The hollow foot of a robot arm has to be closed from below by something that carries the arm's main connector and its brake circuit board. The foot has a recess 185 mm across and 5 mm deep, with four M4 threads on a 168 mm circle, and is bolted down on a steel plate with a 166 mm round hole on the same axis. Connector and board hang through that hole. The connector's flange is 113 × 43 mm, with M4 screws at 103 × 32 and a 76 × 34 body that reaches up through the closure. The board is 96 × 70 mm, with M3 screws at 86 × 60. Technicians pull the plug by hand from below. 300 a year.

The closure is flat, so it is laser-cut from 5 mm 5052-H32 sheet. At 184 mm across it drops into the recess with 0.5 mm all round. In height, a recess 5 mm deep leaves nothing to spare: such sheet can come about 0.2 mm over size, and the closure's rim, which lies over the steel plate, would then hold the foot off it. The foot's designer is therefore asked to cut the recess 5.5 mm deep instead of 5. The closure then ends 0.5 mm inside the foot, and still 0.3 mm inside it when the sheet is 0.2 mm over size.

Its fixing screws lie at 84 mm radius, just outside the steel plate's hole, whose radius is 83 mm. A raised head would hold the foot off the plate, so these four holes are countersunk from below.

Connector and board only fit through the hole side by side. With the connector 30 mm to one side of the centre and the board 29 mm to the other, their farthest corners lie at 76 and 80 mm radius, and 2.5 mm remain between them. The connector's cut-out is 82 × 35 mm.

The M4 and M3 threads are tapped straight into the sheet: 5 mm gives M4 seven turns, so no nuts are needed inside the closed foot.

The model, in CadQuery:

```python
"""Plug plate."""

import cadquery as cq

BRAKE_BOARD, BRAKE_BOARD_AT, ARM_SOCKET_AT = (96, 70), (0, -29), (0, 30)  # both hang under the plug plate, and are reached from below
ARM_CUT_OUT = (82, 35)
ARM_SOCKET_SCREWS = (103, 32)
PLUG_PLATE_D, PLUG_PLATE_T, PLUG_PLATE_SCREWS = 184, 5, 168

arm_cut_out = cq.Sketch().rect(*ARM_CUT_OUT).vertices().fillet(3)

result = (
    cq.Workplane("XY")
    .circle(PLUG_PLATE_D / 2)
    .extrude(PLUG_PLATE_T)
    # arm socket: cut-out and M4 threads
    .faces(">Z")
    .workplane(origin=(*ARM_SOCKET_AT, 0))
    .placeSketch(arm_cut_out)
    .cutThruAll()
    .faces(">Z")
    .workplane(origin=(*ARM_SOCKET_AT, 0))
    .rarray(*ARM_SOCKET_SCREWS, 2, 2)
    .hole(4)
    # brake board: M3 threads
    .faces(">Z")
    .workplane(origin=(*BRAKE_BOARD_AT, 0))
    .rarray(BRAKE_BOARD[0] - 10, BRAKE_BOARD[1] - 10, 2, 2)
    .hole(3)
    # M4 countersunk screws, from below
    .faces("<Z")
    .workplane(origin=(0, 0, 0))
    .polarArray(PLUG_PLATE_SCREWS / 2, 0, 360, 4)
    .cskHole(4.5, 9.1, 90)
)
```
